- Two of these guide the sliding feet of a scissor lift, one on each chassis wall; 120 a year.
- Datum: the wall's face is x = 0, the track's middle height z = 0, y runs rearward.
- An acetal shoe runs in it: 47.4 high, 17 thick, 50 long, outer face 3.5 from the wall, outer edges chamfered 2.5. Its axis travels from y = 1046 to 1660. A tail reaches 58 behind the axis and may leave the track.
- The shoe must not lift out.
- Worst load: 2.7 kN down on one shoe, with the full payload at the deck's rear edge.
- A 16 mm safety bar is pushed through the wall at y = 1150, z = 0.
- Room: 24 out from the wall, where an arm passes; z from -50 to 30; y from 965 to 1750.
- Damp air, no grease.

A shoe that must slide and never lift out wants a track closed above and below, so this is a U of 3 mm sheet, laser cut, bent and welded by its web to the wall. Inside it is 48 high, which leaves the shoe 0.6 of play. It stands 17 out from the wall and covers 13.5 of the shoe's thickness, well short of the passing arm.

The load sets the steel. The shoe presses about 10 mm from the web's middle, and the force spreads over some 70 mm of length: 2,700 x 10 / (70 x 3² / 6) = 257 MPa. S235 would yield, so it is S355.

The track runs from y = 1000 to 1688. That is 21 beyond the shoe's body at the front and 3 at the rear. An 18 mm hole passes the 16 mm safety bar with room for coating and weld distortion.

The part in build123d (millimetres):

```python
"""Lower channel."""

from functools import cache
from math import radians, sin, tan
from build123d import *

SHEET = 3
THROUGH = 2500
CHANNEL_H, CHANNEL_W, CHANNEL_END = 54, 17, 1688
LOWER_CHANNEL_START = 1000
PROP_D = 16
PROP_AT_WORK = 1150


def facing(y):
    """The plane at y; its sketch coordinates are x, z, and it extrudes toward the front."""
    return Plane.XZ.offset(-y)


def outline(plane, corners, r=0):
    """A polygon with round corners; a third number gives a corner its own radius."""
    points = [Vector(c[0], c[1]) for c in corners]
    runs = []
    for k, (here, corner) in enumerate(zip(points, corners)):
        radius = corner[2] if len(corner) > 2 else r
        back, on = (points[k - 1] - here).normalized(), (points[(k + 1) % len(points)] - here).normalized()
        half = radians(back.get_angle(on)) / 2
        crown = here + (back + on).normalized() * (radius / sin(half) - radius) if radius else None
        runs.append((here + back * (radius / tan(half)), crown, here + on * (radius / tan(half))))
    if sum(a.X * b.Y - b.X * a.Y for a, b in zip(points, points[1:] + points[:1])) < 0:
        runs = [run[::-1] for run in runs[::-1]]
    with BuildSketch(plane) as sketch:
        with BuildLine():
            for (start, crown, end), following in zip(runs, runs[1:] + runs[:1]):
                if crown is not None:
                    ThreePointArc(start, crown, end)
                if (following[0] - end).length > 1e-6:
                    Line(end, following[0])
        make_face()
    return sketch.sketch


def discs(plane, d, spots=((0, 0),)):
    with BuildSketch(plane) as sketch:
        with Locations(*spots):
            Circle(d / 2)
    return sketch.sketch


def folded(plane, points, t, r=None):
    """The section of a bent sheet: one face follows the points, and the metal lies to their left."""
    r = r or t
    line = [Vector(*p) for p in points]
    ways = [(b - a).normalized() for a, b in zip(line, line[1:])]
    lefts = [Vector(-w.Y, w.X) for w in ways]
    near, far = [(*points[0], 0)], [(*tuple(line[0] + lefts[0] * t)[:2], 0)]
    for k in range(1, len(line) - 1):
        turns_left = ways[k - 1].cross(ways[k]).Z > 0
        mitre = line[k] + (lefts[k - 1] + lefts[k]) * (t / (1 + lefts[k - 1].dot(lefts[k])))
        near.append((*points[k], r + t if turns_left else r))
        far.append((mitre.X, mitre.Y, r if turns_left else r + t))
    return outline(plane, near + [(*points[-1], 0), (*tuple(line[-1] + lefts[-1] * t)[:2], 0)] + far[::-1])


def cut(sketch, depth=None):
    """Cuts a sketch into the piece in hand: to a depth along its normal, or right through."""
    extrude(sketch, amount=depth or THROUGH, both=depth is None, mode=Mode.SUBTRACT)


def drill(plane, d, spots=((0, 0),), depth=None):
    cut(discs(plane, d, spots), depth)


def slide_channel(start):
    """The track of a slide block; the back of its web is x = 0."""
    h = CHANNEL_H / 2
    length = CHANNEL_END - start
    extrude(folded(facing(0), [(-CHANNEL_W, -h), (0, -h), (0, h), (-CHANNEL_W, h)], SHEET), amount=length / 2, both=True)


@cache
def make_lower_channel():
    """Track of the lower slide blocks; y = 0 is the middle of its length, which is y = 1344 in the brief, and it opens toward -x"""
    with BuildPart() as channel:
        slide_channel(LOWER_CHANNEL_START)
        drill(Plane.YZ, PROP_D + 2, [(PROP_AT_WORK - (LOWER_CHANNEL_START + CHANNEL_END) / 2, 0)])
    return channel.part


result = make_lower_channel()
```
